One sheet of the stator stack in a servo motor with eight magnet poles, running at up to 5000 rpm.

- Twelve coils, one to a tooth. A tooth needs 5.8 mm of width for its flux, and the coils fill radii 22.1 to 34.5 mm.
- The rotor is 38.5 mm across and needs 0.5 mm of clearance all round.
- The stack is shrunk into an aluminium body with an 80 mm bore, +0.025/0. The body is heated to 170 °C for this and must still grip when both run about 85 °C above room temperature.
- A 3 mm pin through the body's wall, at the bottom, sets the stack's angle. It reaches to 38.2 mm from the axis.
- Once in the body, the wound stack is potted in epoxy resin, which also bonds to the body's bore.
- A plastic cap on each end has two 1.4 mm pegs, 37.1 mm to either side of the axis.
- The sheets must hold together as a stack before winding.
- 612,000 sheets a year.

At 5000 rpm with four pole pairs the flux alternates at 333 Hz, so the stack needs thin, insulated sheets. I take 0.5 mm electrical steel M400-50A. At 612,000 a year it is stamped in a progressive die.

The bore is 39.5 mm. The teeth have parallel sides, 5.8 mm apart, so the flux density stays even along them. The slots open to the bore through 2.2 mm mouths, and their floors lie at 35.8 mm. The ring behind them is at least 3.8 mm deep, more than the 5.8 / √3 = 3.35 mm that it needs: with three teeth to a pole pair, it carries up to 1/√3 of a tooth's flux.

The outside is 80.16 mm, +0.035/-0.03. That gives 0.105 to 0.195 mm of interference. Heating takes about 80 × 11e-6 × 85 = 0.075 mm of it, so the loosest pair keeps 0.03 mm and still grips when hot. The lower limit is set by this: at -0.06 the loosest pair would start with only 0.075 mm, have practically no grip left when hot and then rely on the pin and the potting resin. The model below gives the nominal 80.16 mm, with the limits in a comment.

Four small grooves in the rim take the weld seams. They, the pin's notch and the two 1.6 mm peg holes all lie behind teeth, where the steel is deepest. Even so, the pin's notch comes within 2.7 mm of the slots' corners, and the flux there is about a quarter denser than in the teeth. Over so short a way that counts for little beside the air gap.

CAD program (CadQuery, mm):

```python
"""Stator lamination."""

from math import cos, radians, tan
import cadquery as cq

STATOR_D = 80
CORE_D = 32
MAGNET_T = 3
BAND_T = 0.25
AIR_GAP = 0.5
TEETH = 12
LAMINATION_T = 0.5
SHRINK = 0.16  # the outside's limits are +0.035/-0.03, so that the loosest pair still grips when hot
STATOR_BORE = CORE_D + 2 * (MAGNET_T + BAND_T + AIR_GAP)
TOOTH_W, SLOT_MOUTH, SLOT_NECK, SLOT_START, SLOT_FLOOR, SLOT_CORNER = 5.8, 2.2, 20.7, 21.6, 35.8, 0.8
WELD_GROOVES, WELD_GROOVE_R = 4, 1.2
DOWEL_NOTCH = (3.2, 2.2)
PEG_HOLE = 1.6
PEG_R = 37.1


def lean(depth, angle):
    """How far a line at that angle moves sideways over that depth."""
    return depth * tan(radians(angle))


TOOTH_ANGLE = 360 / TEETH
STACK_PEGS = [(PEG_R, 0), (-PEG_R, 0)]


def slot_half(s):
    """Half the slot's width at s from the axis: the teeth have parallel sides."""
    return lean(s, TOOTH_ANGLE / 2) - TOOTH_W / 2 / cos(radians(TOOTH_ANGLE / 2))


SLOT_SIDE = [(SLOT_NECK, SLOT_MOUTH / 2), (SLOT_START, slot_half(SLOT_START)), (SLOT_FLOOR, slot_half(SLOT_FLOOR))]


def slot_cutter():
    """One slot along +X, with its mouth."""
    half = [(STATOR_BORE / 2 - 1, SLOT_MOUTH / 2), *SLOT_SIDE]
    return (
        cq.Workplane("XY")
        .polyline([*((x, -y) for x, y in half), *reversed(half)])
        .close()
        .extrude(LAMINATION_T)
        .edges("|Z")
        .filter(lambda e: e.Center().x > SLOT_START - 0.1)
        .fillet(SLOT_CORNER)
    )


def slotted_ring(outer, inner):
    ring = cq.Workplane("XY").circle(outer / 2).circle(inner / 2).extrude(LAMINATION_T)
    slot = slot_cutter()
    for i in range(TEETH):
        ring = ring.cut(slot.rotate((0, 0, 0), (0, 0, 1), (i + 0.5) * TOOTH_ANGLE))
    return ring


weld_grooves = (
    cq.Workplane("XY")
    .polarArray(STATOR_D / 2, TOOTH_ANGLE, 360, WELD_GROOVES)
    .circle(WELD_GROOVE_R)
    .extrude(LAMINATION_T)
)
dowel_notch = (
    cq.Workplane("XY")
    .center(0, -STATOR_D / 2)
    .rect(DOWEL_NOTCH[0], 2 * DOWEL_NOTCH[1])
    .extrude(LAMINATION_T)
    .edges("|Z")
    .fillet(0.4)
)

lamination = (
    slotted_ring(STATOR_D + SHRINK, STATOR_BORE)
    .cut(weld_grooves)
    .cut(dowel_notch)
    .faces(">Z")
    .workplane(origin=(0, 0, 0))
    .pushPoints(STACK_PEGS)
    .hole(PEG_HOLE)
)

result = lamination
```
